- Carries a robot's forearm on its elbow and houses the spur gears that roll it. Datum: roll axis and the elbow's front face; y up, z forward.
- Elbow face: M12 threads at x ±72, y −68 and 94; 8 mm pins at x ±78, y 30.
- Motor behind, centred at y 72: pilot 70, four M5 on a 90 circle. Pinion 39 across, its end screw reaching z 49.
- Reducer in front: flange at z 77, pilot 148 reaching 26 back, sixteen M6 on a 162 circle.
- Wheel 111 across on the axis, z 22 to 40; screw heads back to z 17.
- A 35 mm tube turns on the axis, with a seal 47 × 7 at the rear.
- Bending at the elbow face 1.2 kN·m, roll torque 675 N·m.
- Grease inside, dust outside. 200 a year.

Motor and reducer pilots sit in one casting, so the gears' 72 mm centre distance does not depend on the joint to the elbow. Ductile iron keeps it stiff, and one core forms the gear room; 200 a year suits sand casting with milled faces.

The case is 77 mm long. It is 190 mm wide at the rear, for the motor and corner screws, and runs into a 180 mm round front that leaves 16 mm of wall outside the reducer's pilot. The gear room is 120 mm across, 4.5 mm clear of the wheel. Its floor is 14 mm thick, 3 mm behind the screw heads, and holds the seal. The pinion's bore is 46 mm wide and 54 mm deep.

Open corner pockets leave 22 mm under the four M12 heads. Bending adds 1.2 kN·m / 0.162 m / 2 = 3.7 kN to a screw, far below its preload.

M6 ports on both sides fill and vent the grease. A reamed 6 mm hole below the front serves to zero the axis.

The model, in CadQuery:

```python
"""Gear case."""

import math
import cadquery as cq

LEAD = 0.8  # lead-in chamfer of seats
STOCK = 3
NIPPLE = 8  # across a grease nipple's corners

SERVO_PILOT, SERVO_CIRCLE = 70, 90
J4_CASE, J4_BACK, J4_SCREW_CIRCLE = 148, 26, 162
J4_OFFSET = 1.5 * (72 + 24) / 2

CASE_R = 90
CASE_W, CASE_Y0, CASE_Y1 = 190, -92, 130
CASE_LENGTH = 232 - 155
CASE_FLOOR = 169 - 155
GRIP = 22
SCREWS = [(x, y) for x in (-72, 72) for y in (-68, 94)]
DOWELS = [(-78, 30), (78, 30)]


def turned(profile):
    """The solid of a profile (radius, height) about the z axis."""
    return cq.Workplane("XZ").polyline(profile).close().revolve(360, (0, 0, 0), (0, 1, 0))


def stepped(d, depth, drill, drilled, above=1):
    """A tapped or reamed hole, with the drill's point below it."""
    return turned([
        (0, above), (d / 2, above), (d / 2, -depth), (drill / 2, -depth),
        (drill / 2, -drilled), (0, -drilled - 0.3 * drill),
    ])


def placed(tool, points):
    """The tool at each point of a workplane."""
    return points.eachpoint(lambda loc: tool.val().moved(loc), True)


def gear_case_outside():
    shapes = [
        (-STOCK, CASE_W / 2, CASE_Y0, CASE_Y1, 34),
        (22, CASE_W / 2 - 1, CASE_Y0 + 1, CASE_Y1 - 2, 34),
        (58, CASE_R + 2, -CASE_R, CASE_R + 18, 76),
        (CASE_LENGTH + STOCK, CASE_R, 1 - CASE_R, CASE_R, 86),
    ]
    sections = [
        cq.Sketch().rect(2 * half, y1 - y0).vertices().fillet(r).moved(cq.Location(cq.Vector(0, (y0 + y1) / 2, z)))
        for z, half, y0, y1, r in shapes
    ]
    return cq.Workplane("XY").placeSketch(*sections).loft(ruled=True)


def gear_case_room():
    """The reducer's seat and the cast room behind it."""
    r, seat = J4_CASE / 2, CASE_LENGTH - J4_BACK - 1
    return (
        cq.Workplane("XZ")
        .moveTo(0, CASE_LENGTH + 1)
        .lineTo(r + LEAD, CASE_LENGTH + 1)
        .lineTo(r + LEAD, CASE_LENGTH)
        .lineTo(r, CASE_LENGTH - LEAD)
        .lineTo(r, seat)
        .lineTo(60, seat)
        .lineTo(60, CASE_FLOOR + 3)
        .threePointArc(
            (57 + 3 * math.cos(math.pi / 4), CASE_FLOOR + 3 - 3 * math.sin(math.pi / 4)),
            (57, CASE_FLOOR),
        )
        .lineTo(0, CASE_FLOOR)
        .close()
        .revolve(360, (0, 0, 0), (0, 1, 0))
    )


# both ends faced
body = gear_case_outside().intersect(
    cq.Workplane("XY").box(400, 400, CASE_LENGTH, centered=(True, True, False))
)
body = body.cut(gear_case_room())

# rear: the servo's seat and the bore on the reducer's axis
r = SERVO_PILOT / 2
servo_bore = turned([
    (0, -1), (r + LEAD, -1), (r + LEAD, 0), (r, LEAD), (r, 5), (23, 5), (23, 54), (0, 54),
]).translate((0, J4_OFFSET, 0))
centre_bore = turned([
    (0, -1), (23.5 + LEAD, -1), (23.5 + LEAD, 0), (23.5, LEAD), (23.5, 8),
    (20, 8), (20, CASE_FLOOR + 1), (0, CASE_FLOOR + 1),
])
body = body.cut(servo_bore).cut(centre_bore)

# rear: servo screws M5, dowels and case screws
servo_face = cq.Workplane(cq.Plane((0, J4_OFFSET, 0), (-1, 0, 0), (0, 0, -1)))
rear = cq.Workplane(cq.Plane((0, 0, 0), (-1, 0, 0), (0, 0, -1)))
body = body.cut(placed(stepped(5, 10, 4.2, 11.5), servo_face.polarArray(SERVO_CIRCLE / 2, 45, 360, 4)))
body = body.cut(placed(stepped(8, 11, 7.8, 13), rear.pushPoints(DOWELS)))
body = body.cut(
    cq.Workplane("XY", origin=(0, 0, -1)).pushPoints(SCREWS).circle(13.5 / 2).extrude(GRIP + 3)
)

# room for the screws' heads, open to the outside
corner_seats = (
    cq.Workplane("XY", origin=(0, 0, GRIP))
    .pushPoints([(x + math.copysign(15.5, x), y + math.copysign(15.5, y)) for x, y in SCREWS])
    .rect(53, 53)
    .extrude(CASE_LENGTH - GRIP + 11)
    .edges("|Z")
    .fillet(10)
)
body = body.cut(corner_seats)

# front: reducer screws M6
front = cq.Workplane("XY", origin=(0, 0, CASE_LENGTH))
body = body.cut(placed(stepped(6, 14, 5, 17), front.polarArray(J4_SCREW_CIRCLE / 2, 180 / 16, 360, 16)))

# grease ports: inlet and outlet
nipple_seat = 0.3 * (14 - NIPPLE)
spot = turned([(0, 7), (7, 7), (7, nipple_seat), (0, nipple_seat - 0.6 * 7)])
port = stepped(6, 9, 5, 34)
for s in (1, -1):
    side = cq.Plane((90 * s, 0, 34), (0, 0, 1), (s, 0, 0))
    for tool in (spot, port):
        body = body.cut(placed(tool, cq.Workplane(side).pushPoints([(0, 0)])))

# a reamed hole for the gauge that sets the axis to zero
south = cq.Workplane(cq.Plane((0, -CASE_R, CASE_LENGTH - 12), (1, 0, 0), (0, -1, 0)))
body = body.cut(placed(stepped(6, 8, 5.8, 8.5, above=4), south.pushPoints([(0, 0)])))

result = body
```
